- Bottom of an open trough in a robot's deck, in which a lift actuator lies when folded. It keeps dust out of the body below.
- Datum: duct floor z = 0, body front y = 0.
- The trough's side plates stand 47 mm apart. Their lower edges can follow this part. It ends flush with the body's front.
- The actuator's tube is 36 mm thick and hinges at y = 230, z = 85. It begins 10 mm from the hinge, points forward and lies at its lowest 6.4 degrees above level.
- Behind and below, a suction duct with its top at z = 54 runs from y = 100 to 252. It closes the rest of the trough.
- Leads up to 3 mm thick cross under the trough in front of y = 188, at z = 60 to 62.
- 200 pieces a year.

Two things compete for height: the tube above and the leads below. A flat floor at z = 69 leaves the leads their room. It fails near the hinge, where the tube's underside comes down to about z = 68. So the floor runs at 69 from the front to y = 190 and then steps down to the duct's top at 54, which serves as the bottom from there on.

At the step the tube's underside is at 85 + 40 tan 6.4° - 18 / cos 6.4° = 71.4 mm, so it clears by more than 2 mm even at its lowest. In front of the step the sheet's underside is at 67.5, above the leads.

The piece carries no load worth counting. It is 1.5 mm DC01, laser-cut 47 mm wide, with a single bend. The short leg stands on the duct, so every edge meets a neighbour and can be welded tight.

The model, in FreeCAD:

```python
"""Channel floor."""

import math

import FreeCAD as App
import Part
from FreeCAD import Vector

SHEET = 1.5
CHANNEL_W, CHANNEL_Z = 47, 69
CHANNEL_X = CHANNEL_W / 2
WELL_Y = 190  # behind it the channel is deeper, so that the actuator can lie down
DUCT_Z = 54


def point(y, z):
    return Vector(-CHANNEL_X, y, z)


# The section of a bent sheet: both radii of the bend share one centre
bend_y, bend_z = WELL_Y - 2 * SHEET, CHANNEL_Z - 2 * SHEET


def on_bend(radius, angle):
    a = math.radians(angle)
    return point(bend_y + radius * math.cos(a), bend_z + radius * math.sin(a))


outside = [on_bend(2 * SHEET, a) for a in (0, 45, 90)]
inside = [on_bend(SHEET, a) for a in (90, 45, 0)]

section = Part.Wire([
    Part.LineSegment(point(WELL_Y, DUCT_Z), outside[0]).toShape(),
    Part.Arc(*outside).toShape(),
    Part.LineSegment(outside[2], point(0, CHANNEL_Z)).toShape(),
    Part.LineSegment(point(0, CHANNEL_Z), point(0, CHANNEL_Z - SHEET)).toShape(),
    Part.LineSegment(point(0, CHANNEL_Z - SHEET), inside[0]).toShape(),
    Part.Arc(*inside).toShape(),
    Part.LineSegment(inside[2], point(WELL_Y - SHEET, DUCT_Z)).toShape(),
    Part.LineSegment(point(WELL_Y - SHEET, DUCT_Z), point(WELL_Y, DUCT_Z)).toShape(),
])

floor = Part.Face(section).extrude(Vector(CHANNEL_W, 0, 0))

result = floor
Part.show(result)
```
